- Base of a benchtop sputter coater, used indoors; carries every unit, 18 kg at most in all. 200 a year.
- Datum (mm): x from the middle, y from the cover's front edge, z from the base's underside.
- M4 points (x, y): feet (±80, 45/312); tapped pump mounts (−9/85, 150/270); transformer (−58, 54/150); electrics plate (−42, 170/280); earth wires (−62, 165/245), (−52, 312), (−36, 38).
- M3: terminal block (−72, 179/221); control panel (0/±78, 37), on a face at z 109.
- Pump: 4.8 kg, rocks on rubber. Its fan at y 92 draws air from below. Its drain tube, 16 across with a 19 hexagon, leaves rearward at x 38, z 34.5.
- Sides, M3 (y, z): cover (60/285, 9.5), inside face x ±98.5; braces (80/130, 13).
- Rear plane y 330.5 (x, z): service panel, M3 (±65, 56); cord bush 14 (−72, 33); fuse holder M12 (−18, 33). Hands need it open above z 65.

One base has to locate everything from the pump to the control panel. I laser-cut and fold it from 1.5 mm DC01 sheet and powder-coat it. Five bends make front wall, ledge, rear wall and two side flanges round the floor, and these upturned edges stiffen it under the pump.

- **Sides:** the flanges are 22 mm high and stand at x ±98.4, which leaves 0.1 mm for paint inside the cover. Slots 1.5 mm wide free the ends of their bends.
- **Threads:** 1.5 mm of sheet holds only two turns of M4 (1.5 / 0.7), so the holes are sized for pressed-in nuts and studs. The pump mounts have their own threads and get plain 4.5 mm holes.
- **Earth:** paint insulates, so I mask a patch 12 mm across round each of the four earth holes, on the floor's upper face. The wires' lugs then lie on bare steel.
- **Rear:** the wall stops at z 63, so hands can reach in above it.
- **Air:** ten slots of 36 × 4 mm near the fan open 1,400 mm².
- **Drain:** a 22 mm hole leaves 3 mm round the rocking tube, which goes in from behind. Its hexagon, 21.9 mm over the corners, stays outside the wall; it would not pass the hole once paint has narrowed that to about 21.8 mm.

The model, in build123d:

```python
"""Chassis. Floor, lower front with its ledge, low rear wall and side flanges. The floor's underside is z = 0.

The constants give heights from the bench, FOOT_H lower; only DRAIN_Z counts from the pump's sole.
"""

from build123d import *

CLEAR = {3: 3.4, 4: 4.5, 5: 5.2}
CLINCH = {3: (4.2, 6.3, 1.5), 4: (5.4, 7.9, 2)}  # hole, body, height
SHEET, BEND_R = 1.5, 1.5
BEND = SHEET + BEND_R
WIDTH = 200
KNEE_Z = 126
INNER_X = WIDTH / 2 - SHEET - 0.1  # room for the powder coat
FOOT_H = 17
FLOOR_Z = FOOT_H + SHEET
FRONT_Y = 24
REAR_Y = 332
WALL_Y, WALL_TOP_Z = REAR_Y - SHEET, 80  # low rear wall of the chassis
FLANGE, TIP_R = 22, 2
SIDE_FLANGE_Y = (48, 320)
SIDES = (-1, 1)
FEET = [(s * 80, y) for y in (45, 312) for s in SIDES]
COVER_SCREWS = [(y, 26.5) for y in (60, 285)]  # y, z
LEDGE_SCREWS = [(x, 37) for x in (-78, 0, 78)]
BRACE_LOW = [(80, 30), (130, 30)]  # y, z
REAR_LOW = [(s * 65, 73) for s in SIDES]  # x, z
VENT_L, VENT_W, VENT_PITCH = 36, 4, 9
MOUNT_H = 15
PUMP_AT = Vector(38, 210, FLOOR_Z + MOUNT_H)
PUMP_HOLES = [(s * 47, t * 60) for t in SIDES for s in SIDES]
MOUNTS = [(PUMP_AT.X + x, PUMP_AT.Y + y) for x, y in PUMP_HOLES]
DRAIN_Z = 18
DRAIN_HOLE = 22
TRANSFORMER_AT = Vector(-58, 102, FLOOR_Z)
STRAP_PITCH = 96
STRAP_SCREWS = [(TRANSFORMER_AT.X, TRANSFORMER_AT.Y + s * STRAP_PITCH / 2) for s in SIDES]
PLATE_X = -28
PLATE_Y = 225
PLATE_SCREWS = [(PLATE_X - 14, PLATE_Y + s * 55) for s in SIDES]
TERMINAL_AT = (-72, 200)
TERMINAL_HOLES = [(0, s * 21) for s in SIDES]
EARTH_STUDS = [(-62, 245), (-52, 312), (-62, 165), (-36, 38)]  # for cord, head, pump and panel
FUSE_AT = (-18, 50)
FUSE_THREAD = 12
CORD_AT = (-72, 50)
CORD_HOLE = 14


def folded(plane, corners, radius=BEND_R, thickness=SHEET):
    """The section of sheet with square folds; corners run along one face, with the metal on their left."""
    points = [Vector(*corner) for corner in corners]
    ways = [(b - a).normalized() for a, b in zip(points, points[1:])]
    lefts = [Vector(-way.Y, way.X) * thickness for way in ways]
    others = [p + a + b for p, a, b in zip(points, [Vector(), *lefts], [*lefts, Vector()])]
    with BuildSketch(plane) as section:
        Polygon(*points, *reversed(others), align=None)
        for point, other, a, b in zip(points[1:], others[1:], ways, ways[1:]):
            outside, inside = (point, other) if a.cross(b).Z > 0 else (other, point)
            fillet(section.vertices().sort_by_distance(inside)[0], radius)
            fillet(section.vertices().sort_by_distance(outside)[0], radius + thickness)
    return section.sketch


def tips(edges, axis, at, thickness=SHEET):
    """The edges through the sheet at the corners of a flange that ends there."""
    return edges.filter_by_position(axis, at - 0.01, at + 0.01).filter_by(lambda edge: abs(edge.length - thickness) < 0.01)


knee, (start, end) = KNEE_Z - FOOT_H, SIDE_FLANGE_Y
with BuildPart() as chassis:
    corners = [(FRONT_Y + FLANGE, knee), (FRONT_Y, knee), (FRONT_Y, 0), (WALL_Y, 0), (WALL_Y, WALL_TOP_Z - FOOT_H)]
    extrude(folded(Plane.YZ, corners), INNER_X, both=True)
    # Side flanges between bend reliefs
    with BuildSketch():
        with Locations([(s * INNER_X, (start + end) / 2) for s in SIDES]):
            Rectangle(2 * BEND, end - start)
            with GridLocations(0, end - start + SHEET, 1, 2):
                SlotOverall(2 * (BEND + SHEET), SHEET)
    extrude(amount=SHEET, mode=Mode.SUBTRACT)
    extrude(folded(Plane.XZ.offset(-start), [(-INNER_X, FLANGE), (-INNER_X, 0), (INNER_X, 0), (INNER_X, FLANGE)]), start - end)
    for axis, at in ((Axis.Z, FLANGE), (Axis.Z, WALL_TOP_Z - FOOT_H), (Axis.Y, FRONT_Y + FLANGE)):
        fillet(tips(chassis.edges(), axis, at), TIP_R)
    # Floor: clinch holes and the pump's air inlet
    with BuildSketch():
        with Locations(FEET + STRAP_SCREWS + PLATE_SCREWS):
            Circle(CLINCH[4][0] / 2)
        with Locations(TERMINAL_AT), Locations(TERMINAL_HOLES):
            Circle(CLINCH[3][0] / 2)
        with Locations(MOUNTS):
            Circle(CLEAR[4] / 2)
        with Locations(EARTH_STUDS):
            Circle(2)
        with Locations((PUMP_AT.X - VENT_PITCH, 80)), GridLocations(VENT_PITCH, 0, 10, 1):
            SlotOverall(VENT_L, VENT_W, rotation=90)
    extrude(amount=SHEET, mode=Mode.SUBTRACT)
    with BuildSketch(Plane.XY.offset(knee)):
        with Locations(LEDGE_SCREWS):
            Circle(CLINCH[3][0] / 2)
    extrude(amount=-SHEET, mode=Mode.SUBTRACT)
    with BuildSketch(Plane.YZ), Locations((0, -FOOT_H)):
        with Locations(COVER_SCREWS):
            Circle(CLINCH[3][0] / 2)
        with Locations(BRACE_LOW):
            Circle(1.5)
    extrude(amount=INNER_X, both=True, mode=Mode.SUBTRACT)
    # Rear wall: cord, fuse and the oil drain
    with BuildSketch(Plane.XZ.offset(-WALL_Y)), Locations((0, -FOOT_H)):
        with Locations(REAR_LOW):
            Circle(CLINCH[3][0] / 2)
        with Locations(CORD_AT):
            Circle(CORD_HOLE / 2)
        with Locations(FUSE_AT):
            Circle(FUSE_THREAD / 2 + 0.15)
        with Locations((PUMP_AT.X, PUMP_AT.Z + DRAIN_Z)):
            Circle(DRAIN_HOLE / 2)
    extrude(amount=SHEET, mode=Mode.SUBTRACT)

result = chassis.part
```
